We need 24 a year of a part that ends a vacuum tube, 156 mm outside with a 3 mm wall and a diameter that may be 0.5% off, in a demountable CF160 joint to ISO 3669. The partner, a gate valve or an ion pump, has twenty tapped M8 holes on a 181 mm circle and seals on a flat copper gasket 2 mm thick and 171.25 mm across. The joint must hold 5 × 10⁻¹¹ mbar after repeated bakes at 200 °C, be open to leak testing from outside, and in one place carry 135 kg of pump standing on it.

Since the partner holds the threads, this flange has twenty plain 8.4 mm holes, and its bolts come from the tube's side. It is turned from a forged ring of 316LN, whose added nitrogen makes it harder than 316L, so the knife edge bites copper again and again without blunting.

The outline follows the standard: 203 mm across, 22 mm thick, with the knife edge on 166.1 mm. Its tip lies 0.65 mm below the face, so a flange laid face down rests on its rim.

Behind is a socket of 156.9 mm, because the largest tube measures 156.78. It stops 8 mm short of the seal face, where the tube's end is welded from inside; no crevice then opens to the vacuum. The 150 mm bore runs on flush with the tube's.

Two grooves, 2.5 mm wide and 0.5 mm deep, cross the rim between bolts and let test gas reach the gasket.

The model, in build123d:

```python
"""Flange CF160."""

import math
from collections import namedtuple
from functools import cache
from build123d import *

Flange = namedtuple("Flange", "od thick bolts bolt hole circle recess knife gasket_bore tube wall")
CF160 = Flange(203, 22, 20, 8, 8.4, 181, 171.4, 166.1, 152.6, 156, 3)
KNIFE_TIP, KNIFE_FLOOR, KNIFE_BACK, KNIFE_ANGLE, KNIFE_ROOT = 0.65, 1.2, 0.3, 20, 0.5
LEAK_W, LEAK_DEEP = 2.5, 0.5  # two grooves let the test gas reach the gasket
FLANGE_EDGE = 0.8
TUBE_SEAT = 8  # a port tube ends this far behind the seal face
WELD_FIT = 0.1
TUBE_SCATTER = 0.005  # of a stock tube's diameter, ISO 1127 D4
ADD = Mode.ADD
CUT = Mode.SUBTRACT
HERE, FLIP = Location(), Rot(180, 0, 0)


def tan(angle):
    return math.tan(math.radians(angle))


def spots(at):
    """One place or a list of them, as locations."""
    return [p if isinstance(p, Location) else Pos(*p) for p in (at if isinstance(at, list) else [at])]


def circle_of(d, count):
    """A bolt circle whose holes straddle the x axis."""
    return [Rot(0, 0, (k + 0.5) * 360 / count) * Pos(d / 2, 0) for k in range(count)]


def rod(d, z0, z1, at=HERE, mode=ADD):
    with Locations(*[p * Pos(0, 0, (z0 + z1) / 2) for p in spots(at)]):
        Cylinder(d / 2, abs(z1 - z0), mode=mode)


def bore(d, z0, z1, at=HERE):
    rod(d, z0, z1, at, CUT)


def block(x0, x1, y0, y1, z0, z1, at=HERE, mode=ADD):
    with Locations(*[p * Pos((x0 + x1) / 2, (y0 + y1) / 2, (z0 + z1) / 2) for p in spots(at)]):
        Box(abs(x1 - x0), abs(y1 - y0), abs(z1 - z0), mode=mode)


def turned(profile, mode=ADD, arc=360):
    """Revolves a list of (radius, z) about z."""
    with BuildSketch(Plane.XZ) as section:
        Polygon(*profile, align=None)
    revolve(section.sketch, Axis.Z, arc, mode=mode)


def round_blank(d, thick, edge):
    with BuildPart() as blank:
        rod(d, 0, thick)
        if edge:
            chamfer(blank.edges().filter_by(GeomType.CIRCLE), edge)
    return blank.part


def weld_socket(d, mouth, floor, lead):
    """On the axis, its mouth toward -z."""
    turned([(0, mouth), (d / 2 + lead, mouth), (d / 2, mouth + lead), (d / 2, floor), (0, floor)], CUT)


@cache
def knife_room(cf):
    tip, wall = cf.knife / 2, cf.recess / 2
    with BuildPart() as room:
        with BuildSketch(Plane.XZ) as section:
            Polygon((0, 0), (wall, 0), (wall, KNIFE_TIP + (wall - tip) * tan(KNIFE_ANGLE)), (tip, KNIFE_TIP), (tip - KNIFE_BACK, KNIFE_FLOOR), (0, KNIFE_FLOOR), align=None)
            fillet(section.vertices().sort_by(Axis.Y)[-1], KNIFE_ROOT)
        revolve(axis=Axis.Z)
    return room.part


def knife_edge(cf, at=HERE):
    """The gasket recess, sunk toward +z of each place."""
    add([p * knife_room(cf) for p in spots(at)], mode=CUT)


def seal_face(cf, at=HERE):
    block(-cf.od, cf.od, -LEAK_W / 2, LEAK_W / 2, 0, LEAK_DEEP, at, CUT)
    knife_edge(cf, at)


def cf_disc(cf, at=HERE, tapped=False, edge=0):
    """A flange with its seal face on z = 0 and its body above."""
    add(at * round_blank(cf.od, cf.thick, edge))
    seal_face(cf, at)
    bore(cf.bolt if tapped else cf.hole, 0, cf.thick, [at * p for p in circle_of(cf.circle, cf.bolts)])


def clear(cf):
    return cf.tube - 2 * cf.wall


def tube_room(d):
    """The socket that takes any stock tube of that size."""
    return math.ceil(10 * d * (1 + TUBE_SCATTER) - 1e-6) / 10 + WELD_FIT


cf = CF160
tapped = False

with BuildPart() as flange:
    cf_disc(cf, FLIP, tapped, FLANGE_EDGE)
    bore(clear(cf), -cf.thick, 0)
    weld_socket(tube_room(cf.tube), -cf.thick, -TUBE_SEAT, FLANGE_EDGE)

result = flange.part
```
